A carrier vehicle charges through two bare copper strips on its painted steel side, at 29 V and 15 A. Design what carries the strips and keeps them apart from each other and from the steel.

Take the middle between the strips as datum. Each strip is 150 x 20 x 4 mm with 4 mm corner radii, and their centre lines lie 19.5 mm above and below. They must stand out beyond everything round them, because dock contacts press on them.

M4 screws pass through each strip 60 mm to either side. At one end of each, diagonally opposite, an 8 mm copper sleeve comes up from behind to touch the strip: seen from outside, at the upper strip's right end and the lower strip's left end. That joint relies on a steady distance between the strip's back and the wall's face, within 0.1 mm.

The wall has a 22 mm opening behind each of the four screws, and M4 threads at 50 mm to either side on the middle line. Dust and damp hands are normal. 300 a year.

The part must insulate, stay stiff under the contacts' pressure and hold 0.1 mm, so I mill it from phenolic laminate. At 300 a year a mould wouldn't pay.

The plate is 160 x 65 x 6 mm and covers all four openings in the wall. Each strip lies in a pocket 3 mm deep with 0.3 mm of play, so it can't turn and stands 1 mm proud. Between the pockets 18.4 mm of laminate remains.

Sheet thickness varies more than 0.1 mm. The cutter is therefore set from the underside, which makes the 3 mm under each strip accurate whatever the sheet measures.

Two diagonal holes are 8.2 mm for the sleeves, and the other two are 4.5 mm for plain screws. The mounting screws on the middle line are countersunk, which keeps their heads below the strips' faces.

CAD program (FreeCAD, mm):

```python
"""Charging insulator."""

import FreeCAD as App
import Part
from FreeCAD import Vector

SIDES = (-1, 1)
CLEAR = {3: 3.4, 4: 4.5, 5: 5.5, 6: 6.6, 8: 9}  # clearance holes to ISO 273
SINK = {3: 6.8, 4: 9, 5: 11.2, 6: 13.5, 8: 18}  # countersinks for ISO 10642
CHARGE_W = 160
CHARGE_H = 65
CHARGE_T = 6
CHARGE_SCREWS = [(-50, 0), (50, 0)]
STRIP_L = 150
STRIP_W = 20
STRIP_R = 4
STRIP_V = 19.5
STRIP_POCKET = 3
STRIP_PLAY = 0.3
STRIP_HOLE_U = 60
STRIP_HOLES = [(u * STRIP_HOLE_U, v * STRIP_V) for v in SIDES for u in SIDES]
LUG_HOLES = [(s * STRIP_HOLE_U, s * STRIP_V) for s in SIDES]  # plus, minus
SLEEVE_D = 8


def hole(radius, u, v):
    return Part.makeCylinder(radius, CHARGE_T + 2, Vector(u, v, -1))


insulator = Part.makeBox(CHARGE_W, CHARGE_H, CHARGE_T, Vector(-CHARGE_W / 2, -CHARGE_H / 2, 0))

pocket_l = STRIP_L + 2 * STRIP_PLAY
pocket_w = STRIP_W + 2 * STRIP_PLAY
for side in SIDES:
    corner = Vector(-pocket_l / 2, side * STRIP_V - pocket_w / 2, CHARGE_T - STRIP_POCKET)
    pocket = Part.makeBox(pocket_l, pocket_w, STRIP_POCKET + 1, corner)
    upright = [e for e in pocket.Edges if abs(e.Vertexes[0].Z - e.Vertexes[1].Z) > 1]
    insulator = insulator.cut(pocket.makeFillet(STRIP_R + STRIP_PLAY, upright))

for u, v in STRIP_HOLES:
    insulator = insulator.cut(hole(CLEAR[4] / 2, u, v))
for u, v in LUG_HOLES:
    insulator = insulator.cut(hole(SLEEVE_D / 2 + 0.1, u, v))

sink_depth = (SINK[4] - CLEAR[4]) / 2  # 90 degree countersink
for u, v in CHARGE_SCREWS:
    insulator = insulator.cut(hole(CLEAR[4] / 2, u, v))
    sink = Part.makeCone(CLEAR[4] / 2, SINK[4] / 2, sink_depth, Vector(u, v, CHARGE_T - sink_depth))
    insulator = insulator.cut(sink)

result = insulator.removeSplitter()
Part.show(result)
```
